This part closes one side of an aluminium beam, holds a pulley shaft's bearing and carries the geared motor. Measure from the shaft's axis, with y up, and from the beam's outer face, z = 0, outward positive.

- Beam: a 50 mm hole on the axis and M6 threads at x = ±28.6, y = ±16.5.
- Bearing 6004, 42 mm outside, lying from z = -7 to +5. It must be stopped from moving outward.
- Gearbox: seats at z = 10. Its face is 96 mm wide and runs from y = -73 to +45. Four M6 bolts at x = ±38, y = 35 and -63 reach 9.5 mm past that face. A turning hub, 35 mm across, ends flush with it.

The belt loads the bearing with 1,500 N along the beam, 2,150 N at peak. The gearbox reacts 61 N m and hangs 7 kg about 42 mm out. Make 200 a year.

The bearing's place and the gearbox face fix a 10 mm plate with a boss 7 mm long. I mill it from 6061, with boss, bearing seat and seating face in one set-up, so that the bearing sits true to the beam.

The boss is 49.8 mm across and finds the beam's 50 mm hole. The seat is 42 mm and 12 mm deep. Behind it the opening narrows to 36 mm: that leaves a 3 mm ledge to stop the outer ring, and clears the gearbox's 35 mm hub.

The plate takes the gearbox's outline, 96 x 118 mm. Its own four M6 screws lie under the gearbox, so their heads sink 6.2 mm. The gearbox bolts get threads right through the 10 mm, which uses all of their 9.5 mm.

The model, in CadQuery:

```python
"""Gearbox flange."""

from math import cos, radians, sin
import cadquery as cq

CLEAR = {3: 3.4, 4: 4.5, 5: 5.5, 6: 6.6, 8: 9}
LEAD_IN, EDGE_BREAK = 0.5, 0.3


def polar(r, angle):
    return (r * cos(radians(angle)), r * sin(radians(angle)))


BEAM = 150
HALF = BEAM / 2
SHAFT_HOLE = 50
END_CORNER = 3
BALL = {6004: (20, 42, 12), 6005: (25, 47, 12), 6801: (12, 21, 5), 6803: (17, 26, 5), 6805: (25, 37, 7)}
JOURNAL_X = 68
FLANGE_T, FLANGE_SINK = 10, 6.2
FLANGE_SPOTS = [polar(33, a) for a in (30, 150, 210, 330)]
GEAR_L = 96
GEAR_TOP = 45
GEAR_LOW = 73
GEAR_SPOTS = [(38 * i, y) for i in (-1, 1) for y in (35, -63)]

JOURNAL_END = JOURNAL_X + BALL[6004][2]
BOSS_D, BOSS_L, SEAT_Z, SEAT_CLEAR = SHAFT_HOLE - 0.2, HALF - JOURNAL_X, JOURNAL_END - HALF, 36

boss = (
    cq.Workplane("XY")
    .circle(BOSS_D / 2)
    .extrude(-BOSS_L)
    .faces("<Z")
    .edges()
    .chamfer(LEAD_IN)
)
seat = cq.Workplane("XY", origin=(0, 0, -BOSS_L)).circle(BALL[6004][1] / 2).extrude(BOSS_L + SEAT_Z)

flange = (
    cq.Workplane("XY")
    .center(0, (GEAR_TOP - GEAR_LOW) / 2)
    .rect(GEAR_L, GEAR_TOP + GEAR_LOW)
    .extrude(FLANGE_T)
    .edges("|Z")
    .fillet(END_CORNER)
    .faces("<Z or >Z")
    .edges()
    .chamfer(EDGE_BREAK)
)

# counterbored screw holes, their mouths broken
flange = (
    flange.faces(">Z")
    .workplane(origin=(0, 0, FLANGE_T))
    .pushPoints(FLANGE_SPOTS)
    .cboreHole(CLEAR[6], 11, FLANGE_SINK)
    .faces(">Z")
    .edges(cq.selectors.RadiusNthSelector(-1))
    .chamfer(EDGE_BREAK)
)

# boss with the bearing seat
flange = (
    flange.union(boss)
    .cut(seat)
    .faces("<Z")
    .edges(cq.selectors.RadiusNthSelector(0))
    .chamfer(LEAD_IN)
)

# gearbox threads (M6, through) and the clearance behind the seat
result = (
    flange.faces(">Z")
    .workplane(origin=(0, 0, FLANGE_T))
    .pushPoints(GEAR_SPOTS)
    .hole(6)
    .faces(">Z")
    .workplane(origin=(0, 0, FLANGE_T))
    .hole(SEAT_CLEAR)
)
```
